A survey instrument finds our gantry by a polished reference ball on one leg. Design what carries the ball in front of its upright mounting plate. We need two a year.

Take the ball's centre as datum. The ball is 68 mm across and weighs 150 g. Below it is a stem of 18 mm diameter, whose flat end lies 42 mm under the centre and has an M6 thread 12 mm deep. The plate's face stands upright, 37 mm behind the centre. In it are two M4 threads, 28 mm apart on a level line 52 mm below the centre.

The ball must not shift when the leg is knocked or driven over joints in the floor, and it should be possible to change it without taking the holder off. A sensor's cradle begins 82 mm below the ball's centre. Its 16 mm bore lies on the ball's axis, and the sensor can be drawn out downward.

Stiffness matters more than weight here, so the holder is one solid block of 6061-T6, milled from both sides: 42 mm wide, 20 high and 51 deep, about 0.1 kg.

Its top is the ball's seat. One M6 screw comes up from below through a 6.6 mm hole, 37 mm from the plate, and pulls the stem down on that seat. With the sensor drawn out, a long key reaches it through the cradle's bore. Undoing it frees the ball while the block stays in place.

Two M4 screws hold the block to the plate. They are sunk 37 mm deep in 7.5 mm bores, which leaves 14 mm under their heads, so screws of 20 mm are long enough. The bores pass the ball's screw with about 7 mm of metal between. The front edges have 2 mm chamfers, and the block is painted. Its top, back, underside and bores are masked first, as the model's notes say: the M4 screws stretch by only about 0.03 mm when tight, so paint that creeps in a joint would slacken them and let the ball shift.

CAD program (CadQuery, mm):

```python
"""Ball holder. The origin lies on the plate's face, midway between the two M4 threads: 52 below the ball's centre and 37 behind it. y points up, and z out from the plate.
Painted on its front and sides only: top, back, underside and bores are masked, so that the clamped joints are bare metal."""

import cadquery as cq

MAST_T = 12
MAST_Y = 12
BALL_Y = 55
HOLDER_SCREWS = 28
CLEAR = {3: 3.4, 4: 4.5, 5: 5.5, 6: 6.6, 8: 9}

HOLDER_OUT = BALL_Y - MAST_Y - MAST_T / 2  # mast plate to the ball's axis

holder = (
    cq.Workplane("XY")
    .box(42, 20, HOLDER_OUT + 14, centered=(True, True, False))
    .edges("|Y and >Z")
    .chamfer(2)
    .faces(">Z")
    .workplane(origin=(0, 0, 0))
    .pushPoints([(side * HOLDER_SCREWS / 2, 0) for side in (1, -1)])
    .cboreHole(CLEAR[4], 7.5, HOLDER_OUT)
    .faces(">Y")
    .workplane(origin=(0, 0, HOLDER_OUT))
    .hole(CLEAR[6])
)

result = holder
```
